A crawler's wheel axles are linked by a row of spur gears in a greased side gallery. This gear sits on the axle at each end of the row, 800 a year in all.

Requirements, with positions measured outward from the inner bearing's face:
- Mates with an equal-speed gear of module 1.5, 33 teeth, 20 degrees, on 49.5 mm centres, whose teeth lie at 1.5 to 11.5 mm.
- Shaft seat 21.98 mm in diameter, with a 6 mm parallel key to DIN 6885 from 1 to 17 mm.
- A second bearing's inner ring stands at 18 mm. The gear is trapped between the two bearings and must be free to slide on.
- It may touch only the inner rings. The outer rings begin at 29.2 mm diameter on the inner side and 35 mm on the outer side.
- The gallery round it is 56 mm in diameter.
- Torque 15 N m rated, with peaks up to 24 N m, in both directions, at 29 rpm.

Equal speed on 49.5 mm centres fixes 33 teeth of module 1.5. At 24 N m the tooth force is 24 / 0.02475 = 970 N. On a 10 mm face the root stress is 970 / (10 x 1.5 x 0.37) = 175 MPa, so 42CrMo4 has ample margin at the root. The flanks have less. At 24 N m their contact pressure is 190 x 2.5 x sqrt(2 x 970 / (10 x 49.5)) = 940 MPa, and at 15 N m it is 940 x sqrt(15 / 24) = 743 MPa. Quenched and tempered to 300 HV, the steel bears about 770 MPa without end, so it must be ordered in that state, and 24 N m suits peaks only. The blank is turned and the teeth are hobbed, with 0.12 mm taken off their thickness for backlash. The tips reach 52.5 mm diameter, inside the gallery.

The hub is 17.9 mm long, which leaves 0.1 mm of float between the bearings and gives the key its full length. It has two diameters because of the outer rings: 29 mm for the first 1.5 mm, and 34 mm beyond the teeth. The short 29 mm collar has only about 0.4 mm of metal over the keyway's corners. The key's rounded end barely enters it, so it carries almost no torque. Both ends of the bore are chamfered 0.3 mm to start on the shaft.

The model, in CadQuery:

```python
"""Axle gear."""

from math import atan, cos, pi, radians, sin, sqrt, tan
import cadquery as cq

HUB_KEYWAY = {2: 1, 3: 1.4, 5: 2.3, 6: 2.8}
GALLERY_X = 51
MODULE, TEETH, GEAR_W, BACKLASH = 1.5, 33, 10, 0.12
GEAR_SEAT_D = 22
OUTER_BEARING_X = 69
IDLER_X = 52.5


def keyway(bore_d, width, length):
    """A hub's keyway to DIN 6885, toward +x."""
    return cq.Workplane("XY").box(bore_d / 2 + HUB_KEYWAY[width], width, length, centered=(False, True, False))


def half_tooth(module, teeth, radius, backlash):
    """Half the angle that a 20 degree involute tooth takes up at a radius."""
    base = module * teeth / 2 * cos(radians(20))
    roll = sqrt(max(radius / base, 1) ** 2 - 1)
    return (pi * module / 2 - backlash) / (module * teeth) + tan(radians(20)) - radians(20) - roll + atan(roll)


def polar(radius, angle):
    return radius * cos(angle), radius * sin(angle)


def toothed(plane, module, teeth, backlash):
    """An involute gear's outline, with a tooth toward +x."""
    pitch = module * teeth / 2
    root, tip = pitch - 1.25 * module, pitch + module
    foot = max(root, pitch * cos(radians(20)))
    at_foot, at_pitch, at_tip = (half_tooth(module, teeth, r, backlash) for r in (foot, pitch, tip))
    step = 2 * pi / teeth

    outline = plane.moveTo(*polar(root, -at_foot))
    for i in range(teeth):
        a = i * step
        outline = (
            outline.lineTo(*polar(foot, a - at_foot))
            .threePointArc(polar(pitch, a - at_pitch), polar(tip, a - at_tip))
            .lineTo(*polar(tip, a + at_tip))
            .threePointArc(polar(pitch, a + at_pitch), polar(foot, a + at_foot))
            .lineTo(*polar(root, a + at_foot))
            .threePointArc(polar(root, a + step / 2), polar(root, a + step - at_foot))
        )
    return outline.close()


GEAR_HUB_L = OUTER_BEARING_X - GALLERY_X - 0.1


def make_axle_gear():
    r, start = GEAR_SEAT_D / 2, IDLER_X - GALLERY_X
    gear = toothed(cq.Workplane("XY", origin=(0, 0, start)), MODULE, TEETH, BACKLASH).extrude(GEAR_W)
    hub = (
        cq.Workplane("XZ")
        .polyline([(0, 0), (14.5, 0), (14.5, start), (17, start), (17, GEAR_HUB_L), (0, GEAR_HUB_L)])
        .close()
        .revolve(360, (0, 0), (0, 1))
    )
    bore = (
        cq.Workplane("XZ")
        .polyline([(0, 0), (r + 0.3, 0), (r, 0.3), (r, GEAR_HUB_L - 0.3), (r + 0.3, GEAR_HUB_L), (0, GEAR_HUB_L)])
        .close()
        .revolve(360, (0, 0), (0, 1))
    )
    return gear.union(hub).cut(bore).cut(keyway(GEAR_SEAT_D, 6, GEAR_HUB_L))


result = make_axle_gear()
```
